The last piece of a six-axis welding robot carries the tool and houses a small circuit board. Depths are from the tool face.

- Tool side: ISO 9409-1-50-4-M6, so Ø63 face, Ø31.5 recess, four M6 on a 50 mm circle, one 6 mm pin.
- Arm side: a collar, Ø80 outside and 72 mm in the bore, meets this part at 31, with four M3 screws on a 63 mm circle. Its lower rim ends at 29.
- A clear light ring, 3 mm high, bore 72.1, lies under that rim. Four lamps on the board shine into it.
- Board: Ø54, seated at 23, three M2.5 screws on a 47 mm circle, with parts reaching below it.
- An M12 socket and an M12 push button, 90° apart, wired to the board. Each needs a 17 mm flat and reaches 11 mm inward.
- Brake stop: 50 N m on the tool screws.

300 a year.

Nearly every interface is round and on one axis, so the part is turned from 6061-T6, then drilled and milled.

The body is Ø80 like the collar. The tool face stands 2 mm proud of it at Ø63, with the recess 5 mm deep. From behind, a Ø56 opening takes the board at 23 mm, and a Ø40 well below gives its parts 15 mm of depth. That leaves a 3 mm floor over the recess. The tool's load doesn't cross it but goes through the thick ring outside the well.

That ring has room for M6 holes 12 mm deep. The flange turns, so a brake stop can tilt the tool across one diagonal pair of screws, and the worst screw then sees 50,000 / (2 × 25) = 1.0 kN.

Socket and button sit at 14.5 mm depth in spot-faced bores that open into the well, between the M6 holes. A Ø71.96 spigot, 5 mm high, centres collar and light ring. Four 10 mm wide notches through it let the lamps shine out.

CAD program (FreeCAD, mm):

```python
"""Tool flange."""

import math
import FreeCAD as App
import Part
from FreeCAD import Vector

LEAD = 0.5  # lead-in chamfer
BREAK = 0.3
PLAY = 0.04  # off a spigot's diameter

R = 80 / 2
THROAT = R - 12  # inside a coupling
ISO_FACE, ISO_RECESS, ISO_R, ISO_PIN, ISO_BOLTS = 63, 31.5, 25, 6, (45, 135, 225, 315)  # ISO 9409-1-50-4-M6
ISO_STEP, ISO_DEPTH = 2, 5
LIGHT_Z = 26
LIGHT_BORE = 72
LIGHT_WINDOW = 10
LIGHTS = (35, 125, 215, 305)
FLANGE_JOINT, FLANGE_SCREW_R, FLANGE_SCREWS = 31, 31.5, (60, 150, 240, 330)
FLANGE_WELL, FLANGE_WELL_Z, TOOL_BOARD_Z = 40, 8, 23
TOOL_BOARD_R = 23.5
TOOL_BOARD_SCREWS = (45, 165, 285)
SOCKET_Z = 14.5
SOCKET_FACE = 38
SOCKET_SPOT = 17
SOCKET_THREAD = 12
BUTTON_TURN = 90


def polar(r, angle):
    return r * math.cos(math.radians(angle)), r * math.sin(math.radians(angle))


def ring(r, angles, z, down=False):
    """Places on a bolt circle, each a point and a direction out of the work."""
    return [(Vector(*polar(r, a), z), Vector(0, 0, -1 if down else 1)) for a in angles]


def radial(r, angles, z):
    return [(Vector(*polar(r, a), z), Vector(*polar(1, a), 0)) for a in angles]


def half_section(*corners):
    """The section of a round piece from its corners (r, z) or (r, z, chamfer)."""
    points = []
    for before, here, after in zip(corners[-1:] + corners[:-1], corners, corners[1:] + corners[:1]):
        at = Vector(here[0], 0, here[1])
        if len(here) > 2:
            for other in (before, after):
                along = Vector(other[0], 0, other[1]) - at
                along.normalize()
                points.append(at + along * here[2])
        else:
            points.append(at)
    return Part.Face(Part.makePolygon(points + points[:1]))


def holes(places, d, depth):
    return [Part.makeCylinder(d / 2, depth, point, out * -1) for point, out in places]


def spot_faces(places, d, height):
    return [Part.makeCylinder(d / 2, height, point, out) for point, out in places]


sockets = radial(SOCKET_FACE, (0, BUTTON_TURN), SOCKET_Z)

spigot = (LIGHT_BORE - PLAY) / 2
section = half_section((0, ISO_DEPTH), (ISO_RECESS / 2, ISO_DEPTH), (ISO_RECESS / 2, 0, LEAD), (ISO_FACE / 2, 0, LEAD), (ISO_FACE / 2, ISO_STEP), (R, ISO_STEP, LEAD), (R, LIGHT_Z, BREAK),
                       (spigot, LIGHT_Z), (spigot, FLANGE_JOINT, LEAD), (THROAT, FLANGE_JOINT, BREAK), (THROAT, TOOL_BOARD_Z), (FLANGE_WELL / 2, TOOL_BOARD_Z, BREAK),
                       (FLANGE_WELL / 2, FLANGE_WELL_Z), (0, FLANGE_WELL_Z))
part = section.revolve(Vector(0, 0, 0), Vector(0, 0, 1), 360)
part = part.cut(holes(ring(ISO_R, ISO_BOLTS, 0, True), 6, 12)
                + holes(ring(ISO_R, [180], 0, True), ISO_PIN, 7)
                + holes(ring(FLANGE_SCREW_R, FLANGE_SCREWS, FLANGE_JOINT), 3, 10)
                + holes(ring(TOOL_BOARD_R, TOOL_BOARD_SCREWS, TOOL_BOARD_Z), 2.5, 6))
window = Part.makeBox(12, LIGHT_WINDOW, FLANGE_JOINT - LIGHT_Z, Vector(FLANGE_SCREW_R - 6, -LIGHT_WINDOW / 2, LIGHT_Z))
part = part.cut([window.rotated(Vector(0, 0, 0), Vector(0, 0, 1), a) for a in LIGHTS])  # the lamps shine through these into the ring
part = part.cut(spot_faces(sockets, SOCKET_SPOT, 5))
part = part.cut(holes(sockets, SOCKET_THREAD, SOCKET_FACE - FLANGE_WELL / 2 + 2))

result = part.removeSplitter()
Part.show(result)
```
